The forward camera of a firefighting robot stands on a sloping nose plate that falls 27 degrees toward the front, and its view must be set anywhere from level to 25 degrees down, then locked. The camera weighs 1.4 kg and is 76 mm across, reaching 52 mm ahead of its pivot and 70 mm behind. Its side bosses are 84 mm apart over their faces, each with an M6 thread on the pivot and an M4 thread 9 mm from it, square to the plate and below the pivot when the camera is level. The plate has two holes for M5 screws, 44 mm apart across the robot. Expect heat, spray and shocks of 5 g. 100 a year.

Two ears and a foot make a U, so it is laser cut and bent from one piece of 2.5 mm stainless 304, which needs no paint that heat could blister. The ears are 84 mm apart inside and fit the camera's bosses.

The pivot height follows from the slope. With the camera level, its lower rear edge reaches 65 mm below the pivot, measured square to the plate. I put the pivot at 68 mm, which leaves 3 mm.

Each ear has a 6.6 mm pivot hole and, 9 mm below it, a curved slot for the M4 lock screw. The slot gives 30 degrees each way; the plate stops upward tilt much sooner.

A sideways shock of 69 N bends the two ears at the foot, where they are 56 mm wide: 34 × 66 / 58 mm³ gives 39 MPa. Higher up they taper. The foot has six 5.5 mm holes on a 44 mm circle, two of which meet the plate's.

CAD program (CadQuery, mm):

```python
"""Camera bracket."""

import math
import cadquery as cq

CLEAR = {3: 3.4, 4: 4.5, 5: 5.5, 6: 6.6, 8: 9, 10: 11, 12: 13.5, 16: 19}
CAMERA_D = 76
LAMP_BOSS = 4
LAMP_RISE = 68
EAR_T = 2.5
LOCK_R = 9
FOOT_PITCH = 44


def polar(r, angle):
    return r * math.cos(math.radians(angle)), r * math.sin(math.radians(angle))


def arc_slot(plane, r, angle, swing, width):
    """A slot in which a pin of that width swings both ways about the plane's origin."""
    near, far = r - width / 2, r + width / 2

    def tip(s):
        x, y = polar(r, angle + s * swing)
        dx, dy = polar(width / 2, angle + s * (swing + 90))
        return x + dx, y + dy

    return (
        plane.moveTo(*polar(far, angle - swing))
        .threePointArc(polar(far, angle), polar(far, angle + swing))
        .threePointArc(tip(1), polar(near, angle + swing))
        .threePointArc(polar(near, angle), polar(near, angle - swing))
        .threePointArc(tip(-1), polar(far, angle - swing))
        .close()
    )


d = CAMERA_D

w, foot = d / 2 + LAMP_BOSS + EAR_T, 28

bracket = (
    cq.Workplane("YZ")
    .polyline([(-foot, 0), (foot, 0), (foot, 8), (13, LAMP_RISE + 16), (-13, LAMP_RISE + 16), (-foot, 8)])
    .close()
    .extrude(w, both=True)
    .edges("|X and >Z").fillet(14)
    .edges("|Y and <Z").fillet(2 * EAR_T)
)
inside = (
    cq.Workplane("XY")
    .box(2 * (w - EAR_T), 2 * foot, LAMP_RISE + 20, centered=(True, True, False))
    .edges("|Y and <Z").fillet(EAR_T)
    .translate((0, 0, EAR_T))
)
bracket = bracket.cut(inside)

ears = cq.Workplane("YZ", origin=(0, 0, LAMP_RISE))
pivot = ears.circle(CLEAR[6] / 2).extrude(w + 1, both=True)
lock = arc_slot(cq.Workplane("YZ", origin=(0, 0, LAMP_RISE)), LOCK_R, -90, 30, CLEAR[4]).extrude(w + 1, both=True)
feet = (
    cq.Workplane("XY")
    .polarArray(FOOT_PITCH / 2, 0, 360, 6)
    .circle(CLEAR[5] / 2)
    .extrude(EAR_T + 1, both=True)
)

result = bracket.cut(pivot).cut(lock).cut(feet)
```
